- One of four legs that carry a delivery drone on the ground and hold its cargo box between them.
- Datum: the middle of its top, against the hub's level underside, 70 mm from the aircraft's centreline.
- The leg leans outward 27° from upright and ends on a level skid 494 mm below.
- A bay side lies on its outer face, with M4 bolts 30 and 80 mm down the leg.
- A box rail lies on its inner face, with an M4 bolt 244 mm down the leg.
- M4 bolts run fore and aft through its middle for a crossbar, 348 mm below the datum, and for the skid's cleat, 483 mm below.
- Hard landing: 210 N upward at the foot's middle, 316 mm from the centreline.
- Outdoor use on grass and gravel. Annual need: 40.

The hard landing sets the section. From the foot's middle to the lower bay bolt the lever is 316 − 106 = 210 mm. If the crossbar gives no help, the moment is 44 N m. A 25 mm square tube of 6063-T6 with a 0.8 mm wall has about 500 mm³ of modulus left at that bolt's holes. The stress is about 90 MPa, roughly half of yield.

Both ends are mitred at 27°, so the leg stands flat against the hub and on the skid. It is 554 mm long along its middle. A mitre saw and one drilling jig make it.

Each bolt hole is 4.5 mm, with one wall opened to 6.1 mm for a crush sleeve. For the bay that is the outer wall, and for the rail the inner one. In both cases the neighbour covers the open hole. The crossbar and cleat holes are drilled across, 391 and 542 mm down the leg.

CAD program (CadQuery, mm):

```python
"""Leg, drawn upright: the origin is the middle of its top, z runs along the tube and +x is its outer side. On the aircraft it leans 27 degrees."""

from math import cos, radians, tan
import cadquery as cq

TUBE = 25
TUBE_R = 1
WALL = 0.8
SLEEVE_HOLE = 6.1
M4_HOLE = 4.5
HUB_Z = 556  # the hub's underside, above the ground
SPLAY = 27
FOOT_H = 62
CROSSBAR_Z = 208
RAIL_DOWN = 244
LEG_BOLTS = (30, 80)  # down the leg
FOOT_BOLT_H = 11


def down_leg(z):
    """How far down a leg the height z lies."""
    return (HUB_Z - z) / cos(radians(SPLAY))


LEG_L = down_leg(FOOT_H)


def sleeved(body, side, *downs):
    """Bolt holes through a tube, at distances down its middle; the first wall, on the given side, is opened up for the sleeve."""
    wall = cq.Plane(origin=cq.Vector(side) * (TUBE / 2), xDir=(0, 0, -1), normal=side)
    return (
        body.copyWorkplane(cq.Workplane(wall))
        .pushPoints([(u, 0) for u in downs])
        .cboreHole(M4_HOLE, SLEEVE_HOLE, WALL, TUBE)
    )


# the side view, with both ends level once the leg leans
half = TUBE / 2
rise = half * tan(radians(SPLAY))
leg = (
    cq.Workplane("XZ")
    .polyline([(-half, rise), (half, -rise), (half, -LEG_L - rise), (-half, -LEG_L + rise)])
    .close()
    .extrude(half, both=True)
    .edges("|Z")
    .fillet(TUBE_R)
)
leg = leg.cut(
    cq.Workplane("XY", origin=(0, 0, TUBE))
    .rect(TUBE - 2 * WALL, TUBE - 2 * WALL)
    .extrude(-LEG_L - 2 * TUBE)
)

leg = sleeved(leg, (1, 0, 0), *LEG_BOLTS)
leg = sleeved(leg, (-1, 0, 0), RAIL_DOWN)
leg = sleeved(leg, (0, 1, 0), down_leg(CROSSBAR_Z), down_leg(FOOT_H + FOOT_BOLT_H))

result = leg
```
